Two cable chains run side by side along a machine axis, and their moving ends need a carrier on the carriage. x is along the travel, y outward from the carriage's side face, z up from the base's sole.

The chains are 46 wide, centred at y 28 and 76, and come from the -x side with their undersides at z 91. Each ends at x 9 and has two M4 holes at x -6, 15 either side of its centre. A cable clamp 12 long follows each chain at x 18, held by one M4 screw from below.

The side face has M4 threads at x -30 and 0, z 103. The chains pass 5 mm from it. A box begins at x 10 against the side face, and its flap below reaches z 80. Another axis passes at z 113. In a crash stop each chain with its cables pulls along x with about 150 N. 200 a year.

This is a shelf hung from a short wall, milled from 6061-T6. At 200 a year no tool for casting would pay.

The shelf's top is at z 91 and it is 10 mm thick, which leaves 1 mm above the box's flap. It reaches out to y 99, the outer chain's edge, and is 23 mm wide along x, enough for the chains' end screws. Two tongues run on to x 27 and carry the clamps, the inner one reaching into the box.

The wall lies on the carriage's side face, from x -40 to 9. It is only 4 mm thick because the chain passes 5 mm out, and its two screws are countersunk for the same reason.

In a crash the chains twist the shelf with 150 x (28 + 76) = 15.6 N·m. The two screws hold that 30 mm apart, about 520 N, which bends the thin wall to roughly 110 MPa. Inside corners have 5.5 mm radii for the cutter.

The part in CadQuery (millimetres):

```python
"""X chain bracket."""

import cadquery as cq

CLEAR = {3: 3.4, 4: 4.5, 5: 5.5, 8: 9, 12: 13.5}  # ISO 273 medium
BRACKET_SCREWS, WING_SCREW_Z = (-30, 0), 103
BRACKET_X, SHELF_X, BRACKET_WALL, BRACKET_T, TONGUE = -40, -14, 4, 10, 9
CHAIN_W = 46
CHAIN_H = 16
CHAIN_R = 44
CHAIN_END = 9
CHAIN_SCREW = 15
LANE_Y = 28
LANE_PITCH = 48
CLAMP_W = 24
CLAMP_X = 18
TRAY_T = 3
LOW_RUN = TRAY_T + CHAIN_H / 2
HIGH_RUN = LOW_RUN + 2 * CHAIN_R
BRACKET_Z = HIGH_RUN - CHAIN_H / 2
WING_TOP = 109
CHAINS = 2
SIDES = (-1, 1)
LANES = [LANE_Y + k * LANE_PITCH for k in range(CHAINS)]


def shelf_holes():
    """Screws of the chains' moving ends, and of their cable clamps."""
    return [(CHAIN_END - 15, y + s * CHAIN_SCREW) for y in LANES for s in SIDES], [(CLAMP_X, y) for y in LANES]


def bracket_plan():
    """The shelf, with a tongue for each clamp."""
    tip, w, edge = CLAMP_X + TONGUE, CLAMP_W / 2, LANES[-1] + CHAIN_W / 2
    tongues = [p for y in LANES for p in ((CHAIN_END, y - w, 5.5), (tip, y - w), (tip, y + w), (CHAIN_END, y + w, 5.5))]
    return [(BRACKET_X, 0), (CHAIN_END, 0), *tongues, (CHAIN_END, edge), (SHELF_X, edge), (SHELF_X, BRACKET_WALL, 5.5), (BRACKET_X, BRACKET_WALL)]


chain, clamps = shelf_holes()
plan = bracket_plan()
shelf_top = cq.Workplane("XY", origin=(0, 0, BRACKET_Z))
wing_side = cq.Workplane(cq.Plane(origin=(0, BRACKET_WALL, WING_SCREW_Z), xDir=(1, 0, 0), normal=(0, 1, 0)))

bracket = shelf_top.polyline([p[:2] for p in plan]).close().extrude(-BRACKET_T)
for x, y, r in [p for p in plan if len(p) == 3]:
    bracket = bracket.edges(cq.selectors.NearestToPointSelector((x, y, BRACKET_Z - BRACKET_T / 2))).fillet(r)

wall = cq.Workplane("XY", origin=(BRACKET_X, 0, BRACKET_Z)).box(
    CHAIN_END - BRACKET_X, BRACKET_WALL, WING_TOP - BRACKET_Z, centered=False)

bracket = (
    bracket.union(wall)
    .copyWorkplane(shelf_top)
    .pushPoints(chain + clamps)
    .hole(CLEAR[4])
    .copyWorkplane(wing_side)
    .pushPoints([(x, 0) for x in BRACKET_SCREWS])
    .cskHole(CLEAR[4], 9, 90)
)

result = bracket
```
